- Clamps one wheel motor of a small robot to its circuit board and covers its open gears. 4,000 a year.
- Datum: board's top at the truck's middle; x outward along the axle, z up.
- Gearbox: 12 wide, 10 high, x 23.5 to 32.5. Behind it the can, 12 in diameter with flats 10 apart, to x 8.5.
- Board holes for M2: (19.7, ±10.2). Screws come from below; their nuts must not turn.
- Tyre: inner face x 26.5, radius 22 about the axle at z 5. The hub is hollow from x 29, radius 12.3; its boss, 6 in diameter, starts at x 33.5.
- Loads: 40 N mm at stall, and the push when the wheel is pressed on to the shaft.

A hood over the gearbox with feet beside the can suits this space: the ears end at x 23.2, 3.3 mm from the tyre, and the hood alone reaches into the hub. Its corners stay within 10 mm of the axle, against 12.3.

The channel and nut pockets make it a moulding, and 4,000 a year carries the tool. It is ABS with 1.5 mm walls and 1 degree of draft. It parts at the feet: the core forms the channel, the cavity the pockets.

The channel is square over the gearbox and narrower at the top over the can. That shoulder takes the push of the wheel, and a 1 mm lip in front keeps the gearbox from coming out. The lip is only 1.4 mm deep, to stay above the hub's boss.

The channel is 0.3 mm lower than the motor, so the screws bend the ears down and clamp it. Stall puts 40 / 20.4 = 2 N on a screw. Pockets 4.1 mm across hold the nuts.

CAD program (CadQuery, mm):

```python
"""Motor saddle."""

import math
import cadquery as cq

M2_HOLE = 2.2
M2_NUT_AF = 4
TRACK = 71
RIM_W = 13
DISH = 0.4
HUB_EYE_H = 0.2
DRAFT = 1
MOTOR_W = 12
MOTOR_H = 10
GEARBOX_L = 9
SHAFT_L = 9.3
MOTOR_X = TRACK / 2 + RIM_W / 2 - DISH + HUB_EYE_H - SHAFT_L  # the gearbox's face: the shaft ends flush with the hub
SADDLE_X0, SADDLE_WALL, SADDLE_LIP, SADDLE_LIP_H = 16, 1.5, 1, 1.4
SADDLE_SCREW_X, SADDLE_SCREW_Y, SADDLE_EAR_D, SADDLE_EAR_H, SADDLE_SEAT = 19.7, 10.2, 7, 3, 1.6
SADDLE_PLAY = 0.1  # each side of the gearbox
SADDLE_NUT_PLAY = 0.1  # across the flats of an ISO 4032 M2 nut in its pocket
SADDLE_SQUEEZE = 0.3  # the channel is so much lower than the motor; drawn before the screws flex the ears down on to the board
SIDES = (1, -1)  # of the motor, along y: an ear on each


def lean(height):
    return height * math.tan(math.radians(DRAFT))


SADDLE_X1 = MOTOR_X + SADDLE_PLAY + SADDLE_LIP + lean(MOTOR_H + SADDLE_WALL)
SADDLE_ROOF = MOTOR_H - SADDLE_SQUEEZE
SADDLE_GAP = MOTOR_W / 2 + SADDLE_PLAY + lean(MOTOR_H)


def saddle_blank():
    """The saddle's outside: a hood with two ears."""
    hood = (
        cq.Workplane("XY")
        .center((SADDLE_X0 + SADDLE_X1) / 2, 0)
        .rect(SADDLE_X1 - SADDLE_X0, 2 * (SADDLE_GAP + SADDLE_WALL))
        .extrude(SADDLE_ROOF + SADDLE_WALL, taper=DRAFT)
        .faces(">Z")
        .edges("|X")
        .fillet(2)
    )
    ears = (
        cq.Workplane("XY")
        .center(SADDLE_SCREW_X, 0)
        .slot2D(2 * SADDLE_SCREW_Y + SADDLE_EAR_D, SADDLE_EAR_D, 90)
        .extrude(SADDLE_EAR_H, taper=DRAFT)
    )
    return hood.union(ears)


def saddle_room():
    """The channel for the N20 motor: square over the gearbox, narrower over the can, and low under the lip."""
    back, front = MOTOR_X - GEARBOX_L - SADDLE_PLAY, MOTOR_X + SADDLE_PLAY
    wall = lambda z: SADDLE_GAP - lean(z)
    shoulder_z = SADDLE_ROOF - 1.8
    half = [(wall(0), 0), (wall(shoulder_z), shoulder_z), (MOTOR_W / 2 - 1.7, SADDLE_ROOF)]
    room = (
        cq.Workplane("YZ")
        .workplane(offset=SADDLE_X0 - 1)
        .polyline(half + [(-y, z) for y, z in half[::-1]])
        .close()
        .extrude(back - SADDLE_X0 + 1)
    )
    for x0, x1, top in ((back, front, SADDLE_ROOF), (front, SADDLE_X1 + 1, SADDLE_ROOF - SADDLE_LIP_H)):
        room = room.union(
            cq.Workplane("YZ")
            .workplane(offset=x0)
            .polyline([(wall(0), 0), (wall(top), top), (-wall(top), top), (-wall(0), 0)])
            .close()
            .extrude(x1 - x0)
            .faces(">Z")
            .edges("|X")
            .fillet(0.5)
        )
    return room


def nut_pocket(x, y):
    """A pocket that keeps an M2 nut from turning."""
    flats = M2_NUT_AF + SADDLE_NUT_PLAY
    corners = 1 / math.cos(math.radians(30))  # across the corners, for 1 across the flats
    return (
        cq.Workplane("XY", origin=(x, y, SADDLE_SEAT))
        .polygon(6, flats * corners)
        .workplane(offset=SADDLE_EAR_H)
        .polygon(6, (flats + 2 * lean(SADDLE_EAR_H)) * corners)
        .loft(ruled=True)
    )


screws = [(SADDLE_SCREW_X, s * SADDLE_SCREW_Y) for s in SIDES]
saddle = saddle_blank().cut(saddle_room())
for x, y in screws:
    saddle = saddle.cut(nut_pocket(x, y))
screw_holes = cq.Workplane("XY").pushPoints(screws).circle(M2_HOLE / 2).extrude(SADDLE_SEAT)

result = saddle.cut(screw_holes)
```
